- Job: second pivot of a tilting welding head; it also holds the pin that ends the tilt.
- Measure from the side wall's outer face, along the tilt axis.
- Wall: seat Ø65 mm, 4 mm deep, with five Ø11 holes and a 12 mm dowel's hole on Ø44, 60° apart, dowel at the top.
- Bearing inner ring: bore 55 mm, from 32.8 to 88.4 mm.
- Fixed plate: from 95 to 110 mm, bore 56 mm. A clamping screw with a soft tip presses on the pivot from above at 102.5 mm.
- Stop pin: Ø22 mm shank, pointing straight down at 100 mm. A flat 7 mm from its axis runs its whole length, on the side away from the wall, and lets the air out of its hole. It's gripped over 40.5 mm, and is hit at radius 56 mm.
- Worst case: 33 kN on the pin, which is 1,860 N m, plus 2.4 kN of weight.
- Yearly need: 300.

The stop pin governs this part. Its hole is bored across the Ø55 journal from below, 42 mm deep, so the pin sits 40.5 mm in with room under it. The pin's flat leaves 18 mm of its width to bear, so at 33 kN the pressure at the hole's mouth reaches about 45 + 329 = 374 MPa, from direct load and from tipping. Plain C45 would have nothing in hand, so the bar is 42CrMo4, quenched and tempered before turning.

The pin's hole ends 0.6 mm short of the bearing ring, and the journal runs on to 114 mm to leave 3 mm of steel beyond it. The drill point stops about 6 mm under the top, where the clamping screw presses.

A Ø65 collar fills the wall's seat and shoulders the bearing. Five M10 screws of class 12.9 hold about 742 N m by friction; the dowel takes the other 1,118 N m, which is 51 kN or 450 MPa in shear. It must therefore be a hardened one.

The model, in CadQuery:

```python
"""Lock trunnion."""

import math
import cadquery as cq

PITCH = {3: 0.5, 4: 0.7, 5: 0.8, 6: 1, 8: 1.25, 10: 1.5, 16: 2}
TAP_DRILL = {3: 2.5, 4: 3.3, 5: 4.2, 6: 5, 8: 6.8, 10: 8.5, 16: 14}
LEAD_IN = 0.5
SLIP = 0.02  # off a shaft that slides into its bore
PRESS = 0.03  # off a reamed hole that grips its pin
PIN_ROOM = 1.5  # under a pressed pin
TUBE = 80
TRACK = 760
FRAME_SIDE = (TRACK + TUBE) / 2
BLOCK_BORE, BLOCK_SHORT = 55, 22.2
PLATE_T = 15
STOP_PIN_SEAT, STOP_PIN_L, STOP_PIN_TIP, STOP_PIN_X = 22, 74, 61, 425  # bore of its hole, its length, radius of its tip, and its place from the machine's middle
HOUSING_X = 325
COLLAR_D, COLLAR_L = 65, TRACK / 2 - BLOCK_SHORT - HOUSING_X
SEAT_DEEP, SEAT_PLAY, TRUNNION_CIRCLE, TRUNNION_SCREWS, TRUNNION_TAP = 4, 0.06, 44, 5, 22
DOWEL_D = 12
DOWEL_DEEP = 24
LOCK_JOURNAL_END = FRAME_SIDE + PLATE_T + 4 - HOUSING_X


def polar(r, angle):
    return r * math.cos(math.radians(angle)), r * math.sin(math.radians(angle))


def round_of(diameter, count):
    return [polar(diameter / 2, 360 * k / count) for k in range(count)]


def point_of(d):
    """Length of a 118 degree drill point."""
    return d / 2 / math.tan(math.radians(59))


def pilot_depth(d, depth):
    return depth + 2 * PITCH[d]


def blind_hole(d, depth):
    """Cutter for a drilled hole, from the origin up Z."""
    return turned([(0, 0), (d / 2, 0), (d / 2, depth), (0, depth + point_of(d))])


def tapped_hole(d, depth):
    """Cutter for a tapped hole, from the origin up Z."""
    pilot = blind_hole(TAP_DRILL[d], pilot_depth(d, depth))
    return cq.Workplane("XY").circle(d / 2).extrude(depth).union(pilot)


def turned(outline):
    """Revolves an outline of (radius, z) about Z."""
    return cq.Workplane("XZ").polyline(outline).close().revolve(360, (0, 0), (0, 1))


DOWEL_HOLE, *TRUNNION_HOLES = round_of(TRUNNION_CIRCLE, TRUNNION_SCREWS + 1)  # x points up


def trunnion_outline(steps):
    """(radius, z) from the inner end outward; z = 0 is the wall's outer face. steps: (diameter, end)."""
    r, c = (COLLAR_D - SEAT_PLAY) / 2, 2 * LEAD_IN
    outline, start = [(0, -SEAT_DEEP), (r - LEAD_IN, -SEAT_DEEP)], LEAD_IN - SEAT_DEEP
    for d, end in [(2 * r, COLLAR_L), *steps]:
        outline += [(d / 2, start), (d / 2, end - c), (d / 2 - c, end)]
        start = end
    return outline + [(0, start)]


JOURNAL_D = BLOCK_BORE - SLIP
LOCK_STEPS = [(JOURNAL_D, LOCK_JOURNAL_END)]
DOWEL_SEAT = DOWEL_D - PRESS
STOP_PIN_DEEP = JOURNAL_D / 2 - (STOP_PIN_TIP - STOP_PIN_L)


def trunnion_blank(steps):
    blank = turned(trunnion_outline(steps))
    screw_hole = tapped_hole(10, TRUNNION_TAP)
    for x, y in TRUNNION_HOLES:
        blank = blank.cut(screw_hole.translate((x, y, -SEAT_DEEP)))
    dowel_hole = blind_hole(DOWEL_SEAT, DOWEL_DEEP + PIN_ROOM)
    return blank.cut(dowel_hole.translate((*DOWEL_HOLE, -SEAT_DEEP)))


stop_pin_hole = (
    blind_hole(STOP_PIN_SEAT, STOP_PIN_DEEP + PIN_ROOM)
    .rotate((0, 0, 0), (0, 1, 0), 90)
    .translate((-JOURNAL_D / 2, 0, STOP_PIN_X - HOUSING_X))
)

result = trunnion_blank(LOCK_STEPS).cut(stop_pin_hole)
```
